This piece holds a bench robot arm to its table. Heights are from the table, angles from the base joint's locating pin.

- Table: four M6 bolts at 0, 90, 180 and 270° and two 5 mm pins at 135 and 315°, all on a 110 mm circle.
- Base joint: spigot Ø77.96, its end stopping at 84.55. It has ten radial M3 threads at 89.4, from 18° in 36° steps, and a Ø2.5 pin standing 2.5 out at 92.25. A 1.5 mm rubber band, Ø84 inside and Ø87 outside before it is stretched on, covers the seam from 86.05; end at 94.05.
- Bottom plate: Ø100.6, gasket face at 3, four M2.5 screws on 92 mm from 22.5°. Its fittings need Ø76 by 20 high.
- Cable: grommet for a 14 mm hole, at 225°, 11 high.

A blow brings 140 N m of tilt. Stay within a 150 mm circle. Splashes; 3,000 a year.

Almost every face is round about one axis, so I turn the foot from 6061-T6 hollow bar and mill only pockets and holes. It is anodised against splashes.

The skirt is Ø128. That leaves 3.5 mm outside the 11 mm bolt pockets, whose seats lie 18 mm above the table. Tilting about the skirt's edge, 140 N m pulls the farthest bolt with about 0.75 kN, little for an M6. A cone then narrows to the joint's Ø87.

Inside, an 84 mm room clears the plate's fittings, and the ring left around it takes the gasket and four M2.5 threads. The room narrows to 75.4 mm under the socket. This leaves a 1.3 mm shoulder that stops the spigot at its height.

The socket is bored to Ø78, with 0.04 mm of play. Its lip is 3.5 mm thick, enough to sink the countersunk M3 heads under the band. A notch from the top lets the pin drop in.

CAD program (build123d, mm):

```python
"""Foot."""

import functools
import math
from dataclasses import dataclass
from build123d import *

SHOULDER_HEIGHT = 151.9
SLIP = 0.02
LEAD_IN = 0.4
DRAFT = 1.25  # die-cast cores
PITCH = {2: 0.4, 2.5: 0.45, 3: 0.5, 6: 1, 8: 1}
CLEARANCE = {2: 2.4, 2.5: 2.9, 3: 3.4, 6: 6.6}
SUNK_HEAD = {2.5: (5.6, 1.55), 3: (6.72, 1.86)}  # ISO 10642: across, high
FLAT_HEAD = {2: (3.8, 1.2), 2.5: (4.7, 1.5), 3: (5.5, 1.65)}  # ISO 14581: a 90 degree cone under a plain rim
BEARINGS = {"6802": (15, 17.9, 24, 5), "6803": (17, 19.9, 26, 5), "6804": (20, 23.8, 32, 7)}  # bore, inner ring, outside, width
BAND_T, BAND_STRETCH = 1, 0.5  # a band is drawn into its socket by as much as it is stretched; fitted, it stands that much proud
SEAL_ROOM = 3
SOCKET_EDGE = 0.5  # the chamfer over which a band is drawn on
RING_T = 0.8
SOCKET_SINK, SOCKET_STEP = 1.5, 1.3  # the shoulder that a spigot stops on
SEAM_SINK = 0.15
NOTCH_W, NOTCH_DEPTH = 2.56, 3.5
WALL = 2.2
REAR_BEARING = "6802"
PRELOAD_GAP = 0.7
BEARING_LIP = 1.2
RETAINER_T = 1.5
RETAINER_GAP = 0.5
TUBE_SEAT = 7
TUBE_BEARING_FLANGE = (16.5, 0.8)
FLANGE_BOSS = 3.5
POSTS = (14, 9, 4)
BOARD_T, COVER_T = 1.6, 2.5
BOARD_TOP = POSTS[0] + BOARD_T
COVER_AT = BOARD_TOP + POSTS[1]
COVER_TOP = COVER_AT + COVER_T
TUBE_END = COVER_TOP + TUBE_BEARING_FLANGE[1]
WIRE_BEND = 5
RUBBER_SQUEEZED = 0.8


def sin(angle):
    return math.sin(math.radians(angle))


def cos(angle):
    return math.cos(math.radians(angle))


def tan(angle):
    return math.tan(math.radians(angle))


def polar(radius, angle, z=0):
    return Vector(radius * cos(angle), radius * sin(angle), z)


@dataclass(eq=False)
class Size:
    """One size of joint module."""

    name: str
    r: float  # barrel and port
    end: float  # origin to the output end
    port: float  # origin to the root of the port's lip
    band: float
    rim: float  # height of the slanted rim on the axis
    slant: float
    top: float  # cap: height, tilt of its top, edge radius, screw recess
    tip: float
    crown: float
    recess: float
    post_r: float  # cap screws: one opposite the port, two at +-spread from it
    spread: float
    lip_wall: float
    seam_m: float
    seam_n: int
    gear_size: int
    gear_r: float
    gear_l: float
    gear_step: float  # how far the circular spline stands out of the outer race
    spline_r: float
    ridge: float  # depth of the crossed rollers' raceway
    flex_r: float
    wave_l: float
    gear_m: float
    gear_n: int
    gear_pcd: float
    gear_screw: float
    out_pcd: float
    plate_t: float
    shelf_t: float
    stator_r: float
    stack: float
    turns: float  # the windings' overhang
    rotor_r: float
    bearing: str
    brake_angle: float
    flat_angle: float  # where a key reaches the encoder hub's set screw: over the rim's low side, or through the port
    clutch: float  # N on the brake's linings: the joint slips at 0.64 N m for each, over twice what arm and payload bring to it
    grams: tuple  # gear: fixed, output, wave generator; motor: stator, rotor
    kt: float  # the winding's N m for each A
    amps: tuple  # lasting, peak
    rated: float  # N m, lasting: the lower of the motor's and of the gear's limit for the mean torque
    peak: float
    speed: float

    def __post_init__(self):
        self.lip = self.band - SEAL_ROOM
        self.face = self.lip + 1  # of the output flange, from the root of the lip
        self.lip_r = self.r - BAND_T
        self.band_r = self.lip_r - BAND_STRETCH
        self.bore = self.lip_r - self.lip_wall
        self.band_room = self.band - RING_T - SLIP
        self.seam_at = FLAT_HEAD[self.seam_m][0] / 2 + 0.6
        self.shaft_d, _, self.bearing_d, self.bearing_w = BEARINGS[self.bearing]
        self.land_d, self.wave_d, self.nose_d = self.shaft_d - 1, self.shaft_d - 3, self.shaft_d - 4  # motor seal, wave generator, output seal
        self.z_out = self.face - self.band - self.end  # face of the circular spline
        self.z_wave = self.z_out + FLANGE_BOSS + 0.7
        self.z_gear = self.z_out + self.gear_l  # back of the flexspline's flange
        self.z_shelf = self.z_gear + self.plate_t
        self.z_front = self.z_gear + 1  # front bearing
        self.z_stack = self.z_front + self.bearing_w + RETAINER_T + RETAINER_GAP + self.turns
        self.z_rear = self.z_stack + self.stack + self.turns + 0.5  # rear bearing
        self.deck = self.z_rear + BEARINGS[REAR_BEARING][3] + PRELOAD_GAP + BEARING_LIP
        self.z_tube = self.z_out + 0.5 - TUBE_SEAT
        self.tube_l = self.deck + TUBE_END - self.z_tube
        self.brake_r = self.stator_r + 4
        self.board_r = self.r - 4
        self.wire_r = self.r - 4.6  # where wires pass the board's edge
        self.plug_r = self.wire_r - 2 * WIRE_BEND
        self.groove_r = self.gear_pcd / 2 - 3.5  # O-ring between gear and adapter plate
        self.post_angles = (self.spread, 180, -self.spread)

    def rim_at(self, x):
        return self.rim + x * tan(self.slant)

    def wall_at(self, z):
        """The radius inside the barrel's wall, behind the cap."""
        return self.r - WALL + (z - self.rim_at(self.r)) * tan(DRAFT)


LARGE = Size(
    "Large", r=43.5, end=54.85, port=54, band=11, rim=29, slant=21, top=56.5, tip=5, crown=9, recess=8, post_r=36, spread=60,
    lip_wall=3.5, seam_m=3, seam_n=10, gear_size=17, gear_r=40, gear_l=32.5, gear_step=12, spline_r=30.5, ridge=3.5, flex_r=21, wave_l=9,
    gear_m=3, gear_n=12, gear_pcd=74, gear_screw=30, out_pcd=54, plate_t=4, shelf_t=6, stator_r=30, stack=14, turns=4.5, rotor_r=17,
    bearing="6804", brake_angle=120, flat_angle=180, clutch=125, grams=(330, 240, 60, 270, 70), kt=0.095, amps=(6.3, 9.5), rated=39, peak=56, speed=180)
FOOT_R, FOOT_SKIRT, FOOT_NECK = 64, 22, 75
FOOT_H = SHOULDER_HEIGHT - LARGE.end - LARGE.band
FOOT_PCD, FOOT_POCKET, FOOT_SEAT, FOOT_PIN_D, FOOT_PIN_DEPTH = 110, 11, 18, 5, 8.5
FOOT_PIN_ANGLES, CABLE_ANGLE = (135, 315), 225
FOOT_ROOM_R, FLOOR_R, FLOOR_T, FLOOR_PCD, FLOOR_ANGLES = 42, 50.5, 2, 92, (22.5, 112.5, 202.5, 292.5)
FLOOR_TAP = (6.5, 8)  # thread, core hole
FLOOR_AT = 0.2  # the plate stays off the table
FLOOR_TOP = FLOOR_AT + FLOOR_T + RUBBER_SQUEEZED
CABLE_Z = 11
GROMMET_D = 14


def outline(corners, plane=Plane.XZ):
    """A closed sketch. A corner (u, v, "C", size) is chamfered and (u, v, "R", size) is rounded."""
    with BuildSketch(plane) as sketch:
        Polygon(*[corner[:2] for corner in corners], align=None)
        for u, v, how, size in (corner for corner in corners if len(corner) > 2):
            (chamfer if how == "C" else fillet)(sketch.vertices().sort_by_distance((u, v, 0))[0], size)
    return sketch.sketch


def turned(corners):
    """The solid that a half section of (radius, z) sweeps about z."""
    with BuildPart() as part:
        revolve(outline(corners), Axis.Z)
    return part.part


@functools.cache
def drilled(d, depth):
    """A blind hole toward -z with the drill's point; it starts above the face."""
    return turned([(0, 1), (d / 2, 1), (d / 2, -depth), (0, -depth - d / 2 / tan(59))])


@functools.cache
def tapped(m, thread, depth):
    """A tapped hole toward -z: the thread at its major diameter, then the core hole."""
    core = (m - PITCH[m]) / 2
    return turned([(0, 1), (m / 2, 1), (m / 2, -thread), (core, -thread), (core, -depth), (0, -depth - core / tan(59))])


@functools.cache
def countersunk(m, depth, across=None, rim=0):
    """A clearance hole toward -z with a 90 degree countersink, for an ISO 10642 head unless `across` is given; the cone starts `rim` deep."""
    hole, head = CLEARANCE[m] / 2, (across or SUNK_HEAD[m][0]) / 2
    mouth = [(head, 0.05), (head, -rim)] if rim else [(head + 0.05, 0.05)]
    return turned([(0, 0.05), *mouth, (hole, hole - head - rim), (hole, -depth), (0, -depth)])


def head_rim(m):
    """The height of an ISO 14581 head's plain rim."""
    across, high = FLAT_HEAD[m]
    return high - (across - m) / 2


def frame(origin, z, x):
    return Location(Plane(origin, x_dir=x, z_dir=z))


def radial(radius, angle, z):
    """A place on a cylinder, with its z pointing outward."""
    return frame(polar(radius, angle, z), polar(1, angle), (0, 0, 1))


def facing_down(point):
    return frame(point, (0, 0, -1), (1, 0, 0))


def circle_of(count, start=0.0):
    return [(k + start) * 360 / count for k in range(count)]


def seam_places(s, radius):
    """A seam's screws. A seam's frame has z = 0 at the root of the lip, z toward the spigot's piece and x toward the pin."""
    return [radial(radius, angle, s.seam_at) for angle in circle_of(s.seam_n, 0.5)]


def seam_countersink(s):
    """The countersink's width: it sinks the head by SEAM_SINK, so that the whole head lies under the lip's face and the band seals on this."""
    return FLAT_HEAD[s.seam_m][0] + 2 * SEAM_SINK


@functools.cache
def socket_cuts(s):
    """What makes a lip a socket: bore with lead-in, the pin's notch and the screws' holes"""
    with BuildPart() as cuts:
        revolve(outline([(0, -SOCKET_SINK), (s.bore, -SOCKET_SINK), (s.bore, s.lip - LEAD_IN), (s.bore + LEAD_IN + 0.2, s.lip + 0.2), (0, s.lip + 0.2)]), Axis.Z)
        with Locations((s.bore + 1.5, 0, s.lip - NOTCH_DEPTH)):
            Box(6, NOTCH_W, 5, align=(Align.CENTER, Align.CENTER, Align.MIN))
        with Locations(*seam_places(s, s.lip_r)):
            add(countersunk(s.seam_m, s.lip_wall + 0.5, seam_countersink(s), head_rim(s.seam_m)))
    return cuts.part


def socket_section(s, z):
    """The corners of a turned socket whose lip has its root at z, from outside to inside."""
    return [(s.r, z), (s.lip_r, z), (s.lip_r, z + s.lip, "C", SOCKET_EDGE), (s.bore - SOCKET_STEP, z + s.lip)]


def floor_points(z):
    return [polar(FLOOR_PCD / 2, angle, z) for angle in FLOOR_ANGLES]


s, neck = LARGE, LARGE.bore - SOCKET_STEP
with BuildPart() as foot:
    revolve(outline([(FLOOR_R, 0, "C", 0.3), (FOOT_R, 0, "C", 0.5), (FOOT_R, FOOT_SKIRT, "R", 25), (s.r, FOOT_NECK, "R", 25), *socket_section(s, FOOT_H),
                     (neck, 66), (FOOT_ROOM_R, 54), (FOOT_ROOM_R, FLOOR_TOP, "C", 0.3), (FLOOR_R, FLOOR_TOP)]), Axis.Z)
    add(Pos(0, 0, FOOT_H) * socket_cuts(s), mode=Mode.SUBTRACT)
    with Locations(*(polar(FOOT_PCD / 2, angle, FOOT_NECK) for angle in circle_of(4))):
        CounterBoreHole(CLEARANCE[6] / 2, FOOT_POCKET / 2, FOOT_NECK - FOOT_SEAT)
    with Locations(*(facing_down(polar(FOOT_PCD / 2, angle)) for angle in FOOT_PIN_ANGLES)):
        add(drilled(FOOT_PIN_D, FOOT_PIN_DEPTH), mode=Mode.SUBTRACT)
    with Locations(*map(facing_down, floor_points(FLOOR_TOP))):
        add(tapped(2.5, *FLOOR_TAP), mode=Mode.SUBTRACT)
    with Locations(radial(FOOT_R, CABLE_ANGLE, CABLE_Z)):
        add(drilled(GROMMET_D, FOOT_R - FOOT_ROOM_R + 2), mode=Mode.SUBTRACT)

result = foot.part
```
